This is the upper plate of the first link in a hand-swung lifting arm. It ties two upright pivots together and closes a welded box.

Datum: the shoulder pivot's axis; x runs to the elbow's axis at 280 mm.
- Each pivot has a cap with a Ø40 sleeve through the plate and two M6 screws at y = ±31. The cap seats 21 mm above the pivot block, which turns below with a Ø90 round end and needs 1 mm of air.
- A Ø10 m6 stop dowel stands 36 mm from each axis, toward the other pivot.
- At the shoulder, a Ø12 lock plunger passes 36 mm from the axis, at 50° from x toward +y.
- A hose bracket takes M6 screws at x = 133 and 217.
- The box's side walls stand below, 60 mm over their outer faces.

Each pivot pushes up to 10 kN in the plate's plane. Hands touch the edges. Make 25 a year.

The cap's seat, less the air gap, fixes the thickness at 20 mm. One flat S355 plate does the job: it welds to the box and takes threads directly.

The outline is two R45 lobes that match the blocks below, joined by a 60 mm waist flush with the side walls. R20 blends avoid a notch where the lobes meet the waist. Across an eye, the Ø40 bore and two M6 holes leave 38 x 20 mm, so 10 kN gives 13 MPa. Stiffness and bearing fit matter more than strength.

Laser cutting gives the outline, whose edges are then broken by 0.3 mm. The Ø40 eyes are bored only after the box is welded, because weld shrinkage would spoil their alignment with the lower plates. The dowel, plunger and cap screw holes are made in the same setting, as they must keep their places from the eyes: each dowel runs in a 10.4 mm groove in the block, with only 0.2 mm of air a side.

The dowel holes are 0.015 mm under 10 for a press fit. The plunger's hole is Ø12.5, so that it enters freely. All M6 holes are tapped through.

CAD program (build123d, mm):

```python
"""Link 1 top."""

import math
from build123d import *

UP = (0, 0, 1)
HIGH = (Align.CENTER, Align.CENTER, Align.MAX)
CUT = Mode.SUBTRACT
EDGE_BREAK = 0.3  # on the outline's edges, which a hand meets
DOWEL_UNDER = 0.015
LINK_W = 60
PLATE_T = 20
PLATE_BLEND = 20
LOBE_R = 45
LINK_1 = 280
SLEEVE_D = 40
CAP_SCREWS = [(0, 31), (0, -31)]
STOP_R = 36
STOP_PIN_D = 10
LOCK_ANGLE = 50
LOCK_HOLE = (12.5, 10)
SADDLE_AT = (175, 525)
SADDLE_SCREWS = 84


def seat(at, way):
    """A place on a face that looks that way."""
    return Location(Plane(at, z_dir=way))


def polar(r, angle, *z):
    return (r * math.cos(math.radians(angle)), r * math.sin(math.radians(angle)), *z)


def patch(u, v, radius=0, mode=Mode.ADD):
    """A rectangle between two pairs of limits."""
    with Locations((sum(u) / 2, sum(v) / 2)):
        if radius:
            RectangleRounded(u[1] - u[0], v[1] - v[0], radius, mode=mode)
        else:
            Rectangle(u[1] - u[0], v[1] - v[0], mode=mode)


def holes(points, way, d, depth):
    """Holes into a face that looks that way."""
    with Locations(*[seat(p, way) for p in points]):
        Cylinder(d / 2, depth, align=HIGH, mode=CUT)


def break_edges(sheet, t, size):
    """Chamfers both sides of every cut that a sheet or plate of this thickness has so far; a size of 0 leaves the blank."""
    cuts = sheet.faces().filter_by(lambda face: 2 * face.area < t * face.outer_wire().length)
    rims = cuts.edges()
    if size:
        chamfer([edge for edge in rims if rims.count(edge) == 1], size)


BACK = Rot(0, 0, 180)


def fork_plate(tail, upper, eyes=1, edge=0, width=LINK_W):
    """A plate with an eye at the origin and its tail along x; with two eyes, the second is at the tail's end. An upper plate takes the caps' screws."""
    centres = [Pos(0, 0), Pos(tail, 0) * BACK][:eyes]
    with BuildPart() as plate:
        with BuildSketch() as outline:
            patch((0, tail), (-width / 2, width / 2))
            with Locations(*centres):
                Circle(LOBE_R)
            fillet([v for v in outline.vertices() if abs(abs(v.Y) - width / 2) < 0.01 and v.X < tail - 1], PLATE_BLEND)
        extrude(amount=PLATE_T)
        break_edges(plate, PLATE_T, edge)
        with Locations(*centres):
            holes([(0, 0, PLATE_T)], UP, SLEEVE_D, PLATE_T)
            holes([(STOP_R, 0, PLATE_T)], UP, STOP_PIN_D - DOWEL_UNDER, PLATE_T)
            if upper:
                holes([(*p, PLATE_T) for p in CAP_SCREWS], UP, 6, PLATE_T)
    return plate.part


SADDLE_HOLES, DRUM_PIN_AT = [-SADDLE_SCREWS / 2, SADDLE_SCREWS / 2], polar(STOP_R, LOCK_ANGLE)
edge = EDGE_BREAK

with BuildPart() as plate:
    add(fork_plate(LINK_1, True, eyes=2, edge=edge))
    holes([(*DRUM_PIN_AT, PLATE_T)], UP, LOCK_HOLE[0], PLATE_T)
    holes([(SADDLE_AT[0] + x, 0, PLATE_T) for x in SADDLE_HOLES], UP, 6, PLATE_T)

result = plate.part
```
